Each end of a toy's drink-can roller needs a hub that carries a 2 mm steel axle, knurled to 2.1 mm over its first 6 mm, and that can also serve as a belt pulley and take 2.3 mm tapping screws in other kit models. From the hub's back plane, the axle's end lies at 0 and the fork arm's inner face 8 mm outward; inward, at one end of the can, is a 5 mm foam disc of 36 mm diameter on the lid, cut away 7 mm round the centre and along the lid's 0.6 mm tab, which is held by a rivet head 4.4 mm across that rises 1.1 mm from the lid, and at the other end a foam seat of 36.2 mm with a central hole 7.6 mm wide or more and 7 mm deep. Make 100,000 a year, for indoor use and loads up to 1.5 N.

The hub is a moulded ABS pulley, 36 mm across to match the foam and 4.5 mm wide. Two slides form its 1.3 mm deep belt groove. A 1.4 mm web and a cross of 1.2 mm ribs keep it light and even in wall.

The axle sits in a central boss 7 mm high, which leaves 1 mm to the arm. The bore is 1.97 mm, so the knurl bites, and blind, so its floor stops the axle in the same place every time.

On the back a hollow spigot, 7 mm across and 4.3 mm long, reaches through the foam. Its 4.6 mm bore slips over the rivet's head and centres the hub on the lid, and its end stays 0.1 mm above the tab. At the can's other end the spigot stands free in the foam's hole. One hub thus fits both ends.

Six bosses with 1.8 mm pilots take the kit's screws.

The part in CadQuery (millimetres):

```python
"""Drum hub."""

from math import radians, tan
import cadquery as cq

DRAFT = 1
FINE_DRAFT = 0.5
LEAD_IN = 0.3
GRID = 5
HARD_GRIP = 1.97
SCREW_PILOT = 1.8
TAB_T = 0.6
TAB_RIVET_D = 4.4
PAD_T = 5
HUB_D, HUB_W, HUB_WEB, HUB_RIM, HUB_GROOVE, HUB_LIP = 36, 4.5, 1.4, 2.8, 1.3, 1
HUB_BOSS_D, HUB_BOSS_H, HUB_CENTRE_D, HUB_CENTRE_H, HUB_RIB = 4, 5.7, 5, 7, 1.2
HUB_BOSSES = [(k * GRID, 0) for k in (-2, -1, 1, 2)] + [(0, k * GRID) for k in (-1.5, 1.5)]
SPIGOT_D, SPIGOT_L, SPIGOT_BORE = 7, PAD_T - TAB_T - 0.1, TAB_RIVET_D + 0.2


def boss(diameter, start, end, draft=FINE_DRAFT):
    """A drafted round along Z, of this diameter at start."""
    height = abs(end - start)
    direction = cq.Vector(0, 0, 1 if end > start else -1)
    cone = cq.Solid.makeCone(
        diameter / 2, diameter / 2 - lean(height, draft), height, cq.Vector(0, 0, start), direction
    )
    return cq.Workplane(obj=cone)


def lean(height, draft=FINE_DRAFT):
    return height * tan(radians(draft))


r, inner = HUB_D / 2, HUB_D / 2 - HUB_RIM

# Web and grooved rim
section = (
    cq.Sketch()
    .polygon([
        (0, 0), (r, 0), (r, HUB_LIP), (r - HUB_GROOVE, HUB_W / 2 - 0.3), (r - HUB_GROOVE, HUB_W / 2 + 0.3),
        (r, HUB_W - HUB_LIP), (r, HUB_W), (inner + 0.1, HUB_W), (inner, HUB_WEB), (0, HUB_WEB), (0, 0),
    ])
    .vertices(cq.selectors.BoxSelector((inner - 0.1, -1, -1), (r + 1, HUB_W + 1, 1)))
    .fillet(0.3)
)
hub = cq.Workplane("XZ").placeSketch(section).revolve(360, (0, 0, 0), (0, 1, 0))

# Cross of ribs
for size in ((2 * inner + 1, HUB_RIB), (HUB_RIB, 2 * inner + 1)):
    hub = hub.union(
        cq.Workplane("XY", origin=(0, 0, HUB_WEB)).rect(*size).extrude(HUB_W - HUB_WEB - 0.5, taper=DRAFT)
    )

# Bosses on the kit's grid, and the seat of the axle
for x, y in HUB_BOSSES:
    hub = hub.union(boss(HUB_BOSS_D, HUB_WEB, HUB_BOSS_H, DRAFT).translate((x, y, 0)))
    hub = hub.cut(boss(SCREW_PILOT + 0.1, HUB_BOSS_H, 0).translate((x, y, 0)))
hub = hub.union(boss(HUB_CENTRE_D, HUB_WEB, HUB_CENTRE_H, DRAFT))

# The bore is blind: its floor stops the axle, which sets the drum's end play
hub = hub.cut(cq.Workplane("XY").circle(HARD_GRIP / 2).extrude(HUB_CENTRE_H))
hub = hub.faces(">Z").edges(cq.selectors.RadiusNthSelector(0)).chamfer(LEAD_IN)

# A hollow spigot centres the hub on the lid's rivet
hub = hub.union(boss(SPIGOT_D, 0, -SPIGOT_L, DRAFT))
hub = hub.cut(boss(SPIGOT_BORE, -SPIGOT_L, -HUB_WEB, DRAFT))

result = hub
```
